A steered wheel's fork turns about a fixed vertical pin: design the pin. Heights are from the fork beam's middle, up positive; the ground is at −475.

The leg above ends in a flat face at +57, 60 mm across, with a 32 bore 8 deep, an M12 screw on the axis and a 6 mm dowel hole at radius 23. Two 30205 bearings (25 bore) have their cones' outer faces at +38.25 and −27.25. Between them sits a worm wheel hub, keyed 8 × 7 × 32, centred at +5.5. A KM5 nut (M25 × 1.5, 7 thick) clamps all from below. A 35 mm shaft seal runs from +39 to +46. A magnet carrier, 16 × 6, must face down at −35. A 6 mm stop pin must reach radius 35 at +52, opposite the dowel.

Loads: 350 N sideways at the ground, 736 N upwards, 80 N m of steering torque. Wet; 80 a year.

The section beside the upper bearing decides the material. There the pin is 25 mm thick and sees 350 × 0.513 = 180 N m, so 180 / 1.53 cm³ = 117 MPa, with steering torque on top. 42CrMo4 bears that with a wide margin, also at the keyseat. The shoulder is the tighter spot: a sharp inner corner at +38.25 would lift the bending stress some 2.5 times, to about 290 MPa, and that is all this steel bears for good when turned. So the corner has a 0.8 mm radius, which the cone's own 1 mm corner clears; the stress there is about twice 117, or 235 MPa, a fifth below that limit.

It is turned from bar. Both bearing seats and the 35 mm seal land come in one chucking, so they run true. The upper seat is 0.01 mm over size, to hold its cone. Below it the shaft is 24.98 mm, so that wheel and cones slide on: a cone's bore may be 0.01 mm under 25, and would bind on a plain 25 mm. Both sizes are measured over the nickel.

A 58 × 10 mm flange meets the leg's face, with a spigot 7 mm high in the 32 bore and an M12 thread 23 deep. The flange also takes the dowel, and a radial hole for the stop pin. A relief groove ends the nut's thread, and the lower end is bored for the magnet. The keyseat is milled 4 mm deep. Nickel plating keeps rust off.

CAD program (CadQuery, mm):

```python
"""Kingpin."""

import cadquery as cq

FOOT_Z = 532
FOOT_BORE = 32
FOOT_DOWEL_R = 23
DOWEL_D = 6
BEAM_Z = 475
NECK_D = 70
TAPER_BORE = 25
TAPER_T = 16.25
UPPER_CUP = 22
LOWER_CUP = -11
UPPER_CONE, LOWER_CONE = UPPER_CUP + TAPER_T, LOWER_CUP - TAPER_T
KINGPIN_LAND = 35
KINGPIN_END = -35
KINGPIN_RELIEF = (22.8, 2.5)
KINGPIN_FILLET = 0.8  # the cone's own corner is 1
KINGPIN_FLANGE_D, KINGPIN_FLANGE_T, KINGPIN_SPIGOT, KINGPIN_THREAD, KINGPIN_SHOULDER = 58, 10, 7, 23, FOOT_Z - BEAM_Z
KINGPIN_KEY, KINGPIN_KEY_Z, KINGPIN_KEY_DEPTH = (8, 7, 32), 5.5, 4  # DIN 6885
STOP_PIN_L, STOP_PIN_Z = 18, KINGPIN_SHOULDER - KINGPIN_FLANGE_T / 2
MAGNET_D = 16
MAGNET_T = 6
SPIGOT_PLAY = 0.04
SHAFT_FIT = 0.01
SLIP_FIT = 0.02

CONE_R, KINGPIN_NECK, KINGPIN_TOP = (TAPER_BORE + SHAFT_FIT) / 2, KINGPIN_SHOULDER - KINGPIN_FLANGE_T, KINGPIN_SHOULDER + KINGPIN_SPIGOT
SLIP_R = (TAPER_BORE - SLIP_FIT) / 2  # wheel and cones slide over this length; both sizes are over the nickel
LAND_R, FLANGE_R, SPIGOT_R = KINGPIN_LAND / 2, KINGPIN_FLANGE_D / 2, (FOOT_BORE - SPIGOT_PLAY) / 2
KINGPIN = [
    (0, KINGPIN_END),
    (SLIP_R - 1, KINGPIN_END), (SLIP_R, KINGPIN_END + 1),
    (SLIP_R, UPPER_CUP), (CONE_R, UPPER_CUP + 1), (CONE_R, UPPER_CONE),
    (LAND_R - 0.8, UPPER_CONE), (LAND_R, UPPER_CONE + 0.8),
    (LAND_R, KINGPIN_NECK),
    (FLANGE_R - 0.5, KINGPIN_NECK), (FLANGE_R, KINGPIN_NECK + 0.5),
    (FLANGE_R, KINGPIN_SHOULDER - 0.5), (FLANGE_R - 0.5, KINGPIN_SHOULDER),
    (SPIGOT_R, KINGPIN_SHOULDER),
    (SPIGOT_R, KINGPIN_TOP - 1), (SPIGOT_R - 1, KINGPIN_TOP),
    (0, KINGPIN_TOP),
]
STOP_PIN_END = NECK_D / 2 - STOP_PIN_L

kingpin = cq.Workplane("XZ").polyline(KINGPIN).close().revolve(360, (0, 0), (0, 1))

# the most stressed corner
corner = cq.selectors.BoxSelector(
    (-CONE_R - 0.1, -CONE_R - 0.1, UPPER_CONE - 0.1),
    (CONE_R + 0.1, CONE_R + 0.1, UPPER_CONE + 0.1),
    boundingbox=True,
)
kingpin = kingpin.edges(corner).fillet(KINGPIN_FILLET)

magnet_pocket = cq.Workplane("XY", origin=(0, 0, KINGPIN_END)).circle(MAGNET_D / 2).extrude(MAGNET_T)

# behind the M25 x 1.5 thread
relief = (
    cq.Workplane("XY", origin=(0, 0, LOWER_CONE))
    .circle(KINGPIN_LAND / 2)
    .circle(KINGPIN_RELIEF[0] / 2)
    .extrude(KINGPIN_RELIEF[1])
)

thread_hole = cq.Workplane("XY", origin=(0, 0, KINGPIN_TOP - KINGPIN_THREAD)).circle(12 / 2).extrude(KINGPIN_THREAD)

keyseat = (
    cq.Workplane("YZ", origin=(TAPER_BORE / 2 - KINGPIN_KEY_DEPTH, 0, KINGPIN_KEY_Z))
    .slot2D(KINGPIN_KEY[2], KINGPIN_KEY[0], 90)
    .extrude(KINGPIN_KEY[1])
)

stop_pin_hole = (
    cq.Workplane("YZ", origin=(-STOP_PIN_END, 0, STOP_PIN_Z))
    .circle(DOWEL_D / 2)
    .extrude(-STOP_PIN_L)
)

dowel_hole = cq.Workplane("XY").center(FOOT_DOWEL_R, 0).circle(DOWEL_D / 2).extrude(KINGPIN_TOP)

result = (
    kingpin
    .cut(magnet_pocket)
    .cut(relief)
    .cut(thread_hole)
    .cut(keyseat)
    .cut(stop_pin_hole)
    .cut(dowel_hole)
)
```
